When a corkscrew's lever is raised, its lower link has to swing onto the bottle's rim by itself and stay straight. We need a spring for that knee.

Datum: the knee rivet's axis, 2.9 mm in diameter; y up the lever, x toward the bottle, knee straight. The spring sits on the rivet between two ears 8.1 mm apart. It can push on the upper link at the edge of its back, near (-5, -4), and on the lower link at a tab, near (-4, 5). Both pushes go toward -x. The tabs stand in from the ears and leave the middle 2 mm open.

The lower link's weight gives about 5 N·mm; ask for at least twice that when straight. The knee then folds another 36° against the spring. Life is 2,000 bottles, wet. One per tool, 50,000 a year.

Both contacts lie beside the rivet, so a torsion coil round it with two straight legs reaches them with no extra fixing. One leg is 7.2 mm long and runs down to the edge of the upper link's back; the other, 6 mm, runs up to a tab. They leave from opposite ends of the coil, so the tab's leg is clear of the open middle.

The wire is 0.6 mm stainless spring steel, 301. Nearly eight turns on a 4 mm mean diameter make the coil 5.7 mm long, within the 8.1 mm, and leave 0.25 mm all round the rivet.

The program draws the spring as it sits, with its legs 131° apart. It is made with 60° less coil, 7.7 turns, and its legs 71° apart. Fitting winds it up by those 60°, which gives about 13 N·mm with the knee straight. Folding the knee by 36° raises that to 21 N·mm. The stress is then 21 / 0.0212 = 990 MPa, moderate for hard-drawn spring wire.

CAD program (FreeCAD, mm):

```python
"""Knee spring, as it sits with the knee straight; it is made with 60° less coil."""

import math

import FreeCAD as App
import Part
from FreeCAD import Vector

SPRING_WIRE = 0.6
SPRING_RADIUS = 2
SPRING_PITCH = 0.65
WEB_LEG, TAB_LEG = (240, 7.2), (109, 6)  # heading and length: under the upper link's web, and on a tab
SPRING_TURNS = 7 + (WEB_LEG[0] - TAB_LEG[0] + 180) / 360


def direction(heading):
    """Unit vector along a heading in the XY plane."""
    angle = math.radians(heading)
    return Vector(math.cos(angle), math.sin(angle), 0)


def wire_section(point, heading):
    """Round section of the spring wire at a point, facing a heading in the XY plane."""
    normal = direction(heading)
    up = Vector(0, 0, 1)
    section = Part.Wire(Part.makeCircle(SPRING_WIRE / 2))
    section.Placement = App.Placement(point, App.Rotation(up, normal.cross(up), normal, "ZXY"))
    return section


def straight_leg(point, heading, length):
    """Straight length of spring wire from a point along a heading."""
    return Part.Face(wire_section(point, heading)).extrude(direction(heading) * length)


# Left-handed coil, centred on the origin
height = SPRING_PITCH * SPRING_TURNS
path = Part.makeHelix(SPRING_PITCH, height, SPRING_RADIUS, 0, True)
path.Placement = App.Placement(
    Vector(0, 0, -height / 2), App.Rotation(Vector(0, 0, 1), WEB_LEG[0] - 90)
)
start = path.Edges[0].firstVertex().Point
end = path.Edges[0].lastVertex().Point
coil = path.makePipeShell([wire_section(start, WEB_LEG[0] - 180)], True, True)

# Straight legs, tangent to the ends of the coil
web = straight_leg(start, *WEB_LEG)
tab = straight_leg(end, *TAB_LEG)

result = web.fuse(coil).fuse(tab)
Part.show(result)
```
